Design the bracket that carries one end of a dead man's lever on a push bar. Datum: the axis of the bar's upright 25 mm tube, at pivot height; x inboard, y toward the operator, z up.

- Lever: 10 mm thick, mid-plane x = 50.5, turning about the x axis on a shoulder screw (shoulder 6 x 16, M5 thread).
- Stop: a 6 x 20 dowel at y = 18, z = 0 reaches into the lever's slot. It takes 1.3 kN if the bar is pulled at one end.
- Brake cable: its slotted M6 adjuster enters from below at x = 50.5, y = -12, seating at z = -62. The 2 mm wire has a fixed nipple and must go in sideways. It pulls 227 N.
- An existing clamp cap, 52 wide and 36 high, closes round the tube with M5 screws at y = ±19.

The other end of the lever is a mirror image. Six brackets a year, used in the wet.

Pivot, stop and cable seat must keep their places to each other, so one block of aluminium 6061-T6 is milled to hold all three. The wire's pull on the lever and the sheath's thrust on the foot then balance inside the bracket, and the clamp on the tube does not feel them.

The upper part is half a clamp, matching the cap, with 1 mm left between the halves for tightening. A 10 mm web drops to a 10 mm foot for the adjuster. A 3 mm slot opens the adjuster's hole to the foot's edge, and the wire slips in with its nipple on.

The screw's shoulder is sunk 9 mm into the block, to keep side load off its thread: with the stop loaded, the pivot takes about 1.1 kN (the stop's 1.3 less the wire's 0.23), 5.5 mm out from the block. The brief's 6 x 16 screw could sink only 5 mm. Its shoulder alone would press its hole's mouth with about 390 MPa, and 6061-T6 yields at about 275; at 9 mm the mouth sees about 160 MPa. This takes a 6 x 20 shoulder screw, also with an M5 thread, which is asked of the lever's designer; it leaves the lever 0.5 mm free on each face. A 6 x 16 must not go into this bracket: it would nip the lever, and could hold the brake off.

The dowel sits 10 mm deep. At 1.3 kN its hole's mouth sees about 160 MPa. Dowel and cable holes are repeated at -y and +y, so one part serves both ends.

The part in FreeCAD (millimetres):

```python
"""Bail bracket."""

import FreeCAD as App
import Part
from FreeCAD import Vector

PITCH = {3: 0.5, 4: 0.7, 5: 0.8, 6: 1, 8: 1.25, 10: 1.5, 16: 2}  # metric coarse threads
PRESS = 0.02  # taken off the hole of a pressed pin or bearing
SIDES = (-1, 1)
HANDLE_D = 25
BAIL_T = 10
ADJUSTER_OFF = 12
BAIL_PIN_R = 18
SHOULDER_SUNK = 9  # for a 6 x 20 shoulder screw; a 6 x 16 would nip the lever
WIRE_SLOT = 3
STOP_PIN_D, STOP_PIN_DEEP = 6, 10  # hardened dowels
CAP_W = 36
CAP_L = 52
CAP_BOLT = 19
CAP_GAP = 0.5
BRACKET_OUT, BRACKET_DROP, BRACKET_FOOT, BRACKET_TOE = 45, 62, 10, 14


def rod(d, a, b):
    """A cylinder from a to b."""
    way = Vector(b) - Vector(a)
    return Part.makeCylinder(d / 2, way.Length, Vector(a), way)


def tapped(size, mouth, way, depth):
    """A blind metric thread, with the core drilled on past it."""
    mouth, way = Vector(mouth), Vector(way)
    return [
        rod(size, mouth, mouth + way * depth),
        rod(round(size - PITCH[size], 1), mouth, mouth + way * (depth + 3 * PITCH[size])),
    ]


def block(xs, ys, zs):
    corner = Vector(min(xs), min(ys), min(zs))
    return Part.makeBox(abs(xs[1] - xs[0]), abs(ys[1] - ys[0]), abs(zs[1] - zs[0]), corner)


def both(size):
    return -size / 2, size / 2


def prism(corners, span):
    """Extrudes an XZ polygon along Y over a span; a third number rounds that corner."""
    points = [Vector(c[0], min(span), c[1]) for c in corners]
    face = Part.Face(Part.makePolygon(points + points[:1]))
    solid = face.extrude(Vector(0, abs(span[1] - span[0]), 0))
    for c in corners:
        if len(c) > 2:
            middle = Vector(c[0], sum(span) / 2, c[1])
            edges = [e for e in solid.Edges if e.CenterOfMass.distanceToPoint(middle) < 0.01]
            solid = solid.makeFillet(c[2], edges)
    return solid


BAIL_PLANE = BRACKET_OUT + 0.5 + BAIL_T / 2


def make_bail_bracket():
    """Drilled and slotted alike on both sides, it serves left and right."""
    foot, inner, toe = BRACKET_FOOT - BRACKET_DROP, BRACKET_OUT - 10, BRACKET_OUT + BRACKET_TOE
    part = prism([
        (CAP_GAP, CAP_W / 2),
        (CAP_GAP, -CAP_W / 2),
        (inner, -CAP_W / 2, 7),
        (inner, -BRACKET_DROP, 3),
        (toe, -BRACKET_DROP, 2),
        (toe, foot, 2),
        (BRACKET_OUT, foot),
        (BRACKET_OUT, CAP_W / 2, 3),
    ], both(CAP_L))
    cuts = [rod(HANDLE_D, (0, 0, CAP_W), (0, 0, -CAP_W))]
    for side in SIDES:
        y = side * ADJUSTER_OFF
        cuts += tapped(5, (CAP_GAP, side * CAP_BOLT, 0), (1, 0, 0), 14)
        cuts.append(rod(6, (BAIL_PLANE, y, -BRACKET_DROP), (BAIL_PLANE, y, foot)))
        cuts.append(block((BAIL_PLANE, toe), (y - WIRE_SLOT / 2, y + WIRE_SLOT / 2), (-BRACKET_DROP, foot)))
        cuts.append(rod(STOP_PIN_D - PRESS, (BRACKET_OUT, side * BAIL_PIN_R, 0), (BRACKET_OUT - STOP_PIN_DEEP - 1, side * BAIL_PIN_R, 0)))
    cuts.append(rod(6, (BRACKET_OUT, 0, 0), (BRACKET_OUT - SHOULDER_SUNK, 0, 0)))
    cuts += tapped(5, (BRACKET_OUT - SHOULDER_SUNK, 0, 0), (-1, 0, 0), 12)
    for tool in cuts:
        part = part.cut(tool)
    return part


result = make_bail_bracket()
Part.show(result)
```
